Upper piston of an air gripper; it lifts a steel plate that closes the fingers. Heights are from its lower face.
- Slides in a honed 16 mm bore and on a 7.95 rod, pushed up by 91 N at 0.6 MPa.
- Bore: at the piston's highest point, the 16 mm part ends at 8.6. At its lowest, an air undercut reaches up to 2.2.
- Rod: its full diameter ends at 11.4 at the worst point.
- Seals: one packing 16 x 11 x 1.6 outside, one U-cup 8 x 11 x 2.1 on the rod.
- Plate: underside at 13.05, 1.6 thick, with a 10 mm hole countersunk by 0.3 on top. It must be fixed for good, with nothing above its top face.
- 10,000 needed yearly; greased once.

Two seals have to fit into short windows. The packing must stay above 2.2 and below 8.6, so its groove runs from 3.2 to 5.2. The rod seal must stay below 11.4 and sits at 7 to 9.5, lips down towards the air.

Outside, bore and grooves are turned in one chucking, which keeps both sliding faces true to each other, and then hard anodised. The material is 6061-T6. At 15.9 outside and 8.05 inside, the piston also guides the rod; at its highest it still has 8.3 mm in the bore, chamfer left out.

Screws have no room under a flush top. A thin collar of 9.95 passes through the plate instead and is staked into the countersink. The collar's bore is opened to 8.3, down to 0.6 below the shoulder, so staking can't close it onto the rod. The collar is masked for the anodising: the hard layer is brittle, and staking would crack it and shed grit beside the rod.

The part in build123d (millimetres):

```python
"""Piston B. As staked, its collar fills the countersink of the thrust plate; before, it is straight and longer."""

import math
from build123d import *

DRILL_POINT = 140
LEAD_IN = 0.3
BODY_H = 44.6
SLOT_DEPTH = 13.4
SLOT_Z = BODY_H - SLOT_DEPTH
PIVOT_X = 8
PIVOT_DROP = 3.9
PIVOT_Z = BODY_H - PIVOT_DROP
BORE = 16
RECESS_DEPTH = 1.5
HEEL_X = -4.4
HEEL_Z = -2.4
SHUT_ANGLE = 9.5  # each finger, inward; the rated -10 degrees between them lies inside this
OPEN_ANGLE = 16  # each finger, outward: the rated 30 degrees between them, and a degree a side for tolerances
HEEL_ROLLER_D = 4.8
PISTON_GROOVE_D = 11  # Z-section piston seal 16 x 11 x 1.6
PISTON_GROOVE_W = 2
ROD = 8
ROD_GROOVE_D = 11  # miniature U-cup 8 x 11 x 2.1
ROD_GROOVE_W = 2.5
PISTON_D = BORE - 0.1  # 0.05 of play is left when both are hard anodised
ROD_D = ROD - 0.05  # 8 f8 for the U-cup, once hard anodised
ROD_BORE = ROD + 0.05
FOOT_H = 1.4  # on the lower piston: keeps its land above an air inlet
LAND = 1
MAGNET_H = 2
MAGNET_GROOVE_W = MAGNET_H + 0.2
BUMPER_H = 1.5
A_SEAL_Z = FOOT_H + LAND
A_MAGNET_Z = A_SEAL_Z + PISTON_GROOVE_W + LAND
A_HEAD_H = A_MAGNET_Z + MAGNET_GROOVE_W + LAND
CAP_H = 3.4
CAP_STOP_H = 0.5
RING_T = 1
PLATE_T = 1.6
PLATE_HOLE = 10
PLATE_SINK = 0.3  # takes the staked collar flush
B_SEAL_Z = 3.2
B_ROD_SEAL_Z = 7
COLLAR_D = PLATE_HOLE - 0.05
COLLAR_BORE = 8.3  # staking can't close it onto the rod
COLLAR_BORE_UNDER = 0.6


def sin(degrees):
    return math.sin(math.radians(degrees))


def cos(degrees):
    return math.cos(math.radians(degrees))


def tan(degrees):
    return math.tan(math.radians(degrees))


def point_length(d):
    """The length of a drill's point."""
    return d / 2 / tan(DRILL_POINT / 2)


def centre_pin_z(outward):
    """The height of the centre pin with the fingers so many degrees outward."""
    return PIVOT_Z + PIVOT_X * tan(outward)


def plate_lift(outward):
    """How far the thrust plate stands above the slot's floor when it bears on the heel rollers."""
    return PIVOT_Z + HEEL_X * sin(outward) + HEEL_Z * cos(outward) - HEEL_ROLLER_D / 2 - PLATE_T - SLOT_Z


CAP_Z = RECESS_DEPTH + RING_T
A_Z = CAP_Z + CAP_H + CAP_STOP_H
PIN_Z = centre_pin_z(-SHUT_ANGLE)
A_STROKE = centre_pin_z(OPEN_ANGLE) - PIN_Z
B_Z = A_Z + A_HEAD_H + BUMPER_H + A_STROKE - plate_lift(OPEN_ANGLE)
B_SHOULDER = SLOT_Z - B_Z
STANDING = (Align.CENTER, Align.CENTER, Align.MIN)


def half_section(points):
    """The half section of a round piece, from (diameter, z) points."""
    with BuildSketch(Plane.XZ) as section:
        with BuildLine():
            Polyline([(d / 2, z) for d, z in points], close=True)
        make_face()
    return section.sketch


def drilled_hole(d, depth):
    """A blind hole with its drill point, at each current location."""
    with BuildPart(mode=Mode.PRIVATE) as drill:
        revolve(half_section([(0, 0), (d, 0), (d, -depth), (0, -depth - point_length(d))]), Axis.Z)
    add(drill.part, mode=Mode.SUBTRACT)


def groove(inner, outer, z, width):
    """A square groove round the z axis."""
    revolve(half_section([(inner, z), (outer, z), (outer, z + width), (inner, z + width)]), Axis.Z, mode=Mode.SUBTRACT)


def rims(part, d):
    """The round edges of that diameter, from the lowest up."""
    return part.edges().filter_by(GeomType.CIRCLE).filter_by(lambda edge: abs(edge.radius - d / 2) < 1e-4).sort_by(Axis.Z)


staked = True

flare = PLATE_SINK + (PLATE_HOLE - COLLAR_D) / 2
spare = flare ** 2 * (COLLAR_D / 2 + flare / 3) / ((COLLAR_D ** 2 - COLLAR_BORE ** 2) / 4)
top = B_SHOULDER + PLATE_T + (0 if staked else spare)
with BuildPart() as piston:
    Cylinder(PISTON_D / 2, B_SHOULDER, align=STANDING)
    Cylinder(COLLAR_D / 2, top, align=STANDING)
    Hole(ROD_BORE / 2)
    chamfer([*rims(piston, PISTON_D), rims(piston, ROD_BORE)[0]], LEAD_IN)
    groove(PISTON_GROOVE_D, BORE, B_SEAL_Z, PISTON_GROOVE_W)
    groove(ROD_D, ROD_GROOVE_D, B_ROD_SEAL_Z, ROD_GROOVE_W)
    with Locations((0, 0, top)):
        drilled_hole(COLLAR_BORE, top - B_SHOULDER + COLLAR_BORE_UNDER)
    if staked:
        revolve(half_section([(COLLAR_D, top - flare), (COLLAR_D + 2 * flare, top), (COLLAR_D, top)]), Axis.Z)

result = piston.part
```
